The chamber floor of a pass box is a thin stainless sheet, 516 from front to rear, held only at its edges. Users put cartons of up to 25 kg on it, so count on 250 N, possibly all over one support. Design the support that goes between this floor and the cabinet's base.

Heights are from the cabinet's underside: the base sheet's top is at 1.2, the floor sheet's underside at 58.8. Across the box the floor is flat for 446; beyond that it curves up into the walls. Two supports run across the box, 90 before and 90 behind its middle. The space is closed for good once the box is built, dry, and swept by the return air at up to 70 °C. We build 300 boxes a year, so 600 pieces.

The support fills a fixed height, 58.8 - 1.2 = 57.6, and has to meet both sheets over a width, not on an edge. A channel on its side does that: the back stands upright, 57.6 high, and two 25 mm flanges lie against floor and base.

At 1.2 thick the back is ample. If the whole 250 N comes down on 50 mm of its length, the stress is 250 / (50 x 1.2) = 4.2 MPa. So slim a back would buckle before it is crushed: taken as hinged at top and bottom, those 50 mm hold π² x 200 000 x (50 x 1.2³ / 12) / 57.6² = 4300 N, 17 times the load. The length is 446, the full flat of the floor, so the ends stop where the curves begin.

Stainless 304 can be welded to the stainless floor and won't rust where nobody can reach it again. The piece is a laser-cut rectangle with two folds and no holes.

The part in OpenSCAD (millimetres):

```openscad
// Floor bearer.

$fn = 96;

SKIN = 1.2;
BEARER_W = 25;
CHAMBER_W = 470;
FLOOR_Z = 60;
COVE_R = 12;
eps = 0.01;

// A rectangle, centred on x, with its two top corners rounded.
module round_top(width, bottom, top, r) {
    hull() {
        for (side = [-1, 1])
            translate([side * (width / 2 - r), top - r])
                circle(r);
        translate([-width / 2, bottom])
            square([width, top - r - bottom]);
    }
}

// A U section with its back on y = 0 and its legs down.
module channel(t, width, legs) {
    difference() {
        round_top(width, -legs, 0, 2 * t);
        round_top(width - 2 * t, -legs - eps, -t, t);
    }
}

// Stands between base and floor sheet. Drawn lying: back level on z = 0, flanges down, length along x.
// In the box it is turned a quarter about x, so that the back is upright and the flanges point to the box's middle.
rotate([90, 0, 90])
    linear_extrude(height = 2 * (CHAMBER_W / 2 - COVE_R), center = true)
        channel(SKIN, FLOOR_Z - 2 * SKIN, BEARER_W);
```
